A pump casing is vented through this fitting, which screws into a G1/4 port 16 mm deep and seals on a washer 21 mm across and 1.5 mm thick, lying on a 23.5 mm machined flat. It receives a hollow bleed screw with an M8 × 1 thread; from the point where the screw's 90° cone must close, the thread runs from 5 to 13.5 mm outward and the finger head begins at 15.5 mm. It holds cold water at 10 bar, stays shut for months and is fitted with a spanner, at 10,000 a year.

Everything here is round except the spanner flats, so it is turned from brass bar. Brass resists the water and does not seize on the bleed screw.

A hexagon of 18 mm across flats presses on the washer and turns freely within the 23.5 mm flat. The G1/4 shank is 15.5 mm long, which with the washer goes 14 mm into the port and does not bottom.

A 3 mm hole runs up the shank and ends in a sharp edge at the floor of a 7 mm chamber. The screw's cone closes on that edge. Ten bar on so small a hole is only 7 N, so finger force shuts it. A 13 mm collar carries 10 mm of M8 × 1 thread and ends 13 mm above the seat, so the screw's head stays 2.5 mm clear and the cone always lands first.

The part in build123d (millimetres):

```python
"""Air cock."""

from build123d import *

PLUG_D = 13.16
PLUG_AF = 18
PLUG_L = 15.5
COCK_HEX = 7
COCK_L = 13
BLEED_D = 8
UP = (Align.CENTER, Align.CENTER, Align.MIN)


def outline(*corners, on=Plane.XZ):
    with BuildSketch(on) as sketch:
        Polygon(*[c[:2] for c in corners], align=None)
        for c in corners:
            if len(c) == 3:
                fillet(sketch.vertices().sort_by_distance((*c[:2], 0))[0], c[2])
    return sketch.sketch


def hexagon(flats, height):
    with BuildPart() as part:
        with BuildSketch():
            RegularPolygon(flats / 2, 6, major_radius=False)
        extrude(amount=height)
        revolve(outline((0, 0), (flats, 0), (flats / 2 + 2.5, height - 1.5), (flats / 2 - 0.5, height), (0, height)), mode=Mode.INTERSECT)
    return part.part


def plug(head):
    r = PLUG_D / 2
    with BuildPart() as part:
        add(hexagon(PLUG_AF, head))
        revolve(outline((0, 0), (r - 1, 0), (r - 1, -2), (r, -2), (r, 1 - PLUG_L), (r - 1, -PLUG_L), (0, -PLUG_L)))
    return part.part


with BuildPart() as cock:
    add(plug(COCK_HEX))
    Cylinder(6.5, COCK_L, align=UP)
    with Locations((0, 0, COCK_L)):  # M8 x 1 thread, chamber and seat
        Hole(BLEED_D / 2, 10)
        Hole(3.5, COCK_L)
        Hole(1.5)

result = cock.part
```
